Unused card slots at the back of a server need a cover that still lets warm air out. Each slot is a window 102 mm long and 12 mm high in a 0.91 mm steel wall, and the next one is 20.32 mm above it. The cover lies on the inner face of the wall. There is a tapped M3 hole on the window's centreline, 56.2 mm from its middle towards one end, and the wall is free for 63 mm from the window's middle at that end and 61 mm at the other. Someone fitting a card takes the cover off with a screwdriver. Every server has two, which makes 6,000 a year.

A flat strip does the job: 120 x 18.4 mm with rounded corners. It overlaps the window by 3.2 mm above and below and by at least 8 mm at the ends, and leaves 1.9 mm to the cover in the next slot.

Two rows of 17 square holes, 4.8 mm wide at 6 mm pitch, fill exactly the area of the window and leave 64% of it open. The webs are 1.2 mm, wider than the 0.76 mm sheet is thick, so they punch cleanly.

One countersunk M3 screw holds the cover, so there is only one to undo. The strip could turn about it. In a pair the neighbouring cover stops it after about 1° one way; the other way only the grip of the tightened screw holds it, which is enough for a strip of 8 g.

It is galvanised steel from a progressive die. A flat part with 35 holes and no bends suits that well at 6,000 a year.

The model, in FreeCAD:

```python
"""Full blank. The origin is the strip's middle, on the face that lies against the wall; the window's middle is at x = -1."""

import FreeCAD as App
import Part
from FreeCAD import Vector

T_THIN = 0.76
CLEAR = 3.4
SINK = 4.5
BLANK_H = 18.42
BLANK_PITCH = 6
BLANK_HOLE = 4.8

length, columns = 120, 17  # length, vent columns
BLANK_SCREW = Vector(length / 2 - 4.8, 0, T_THIN)

blank = Part.makeBox(length, BLANK_H, T_THIN, Vector(-length / 2, -BLANK_H / 2, 0))
blank = blank.makeFillet(1.5, [e for e in blank.Edges if e.BoundBox.ZLength > T_THIN / 2])

vents = []
for i in range(columns):
    for j in range(2):
        x = -1 + (i - (columns - 1) / 2) * BLANK_PITCH
        y = (j - 0.5) * BLANK_PITCH
        corner = Vector(x - BLANK_HOLE / 2, y - BLANK_HOLE / 2, -1)
        vents.append(Part.makeBox(BLANK_HOLE, BLANK_HOLE, T_THIN + 2, corner))
blank = blank.cut(Part.makeCompound(vents))

down = Vector(0, 0, -1)
drill = Part.makeCylinder(CLEAR / 2, T_THIN + 2, BLANK_SCREW - down, down)
sink = Part.makeCone(SINK / 2, 0, SINK / 2, BLANK_SCREW, down)
blank = blank.cut(drill).cut(sink)

result = blank
Part.show(result)
```
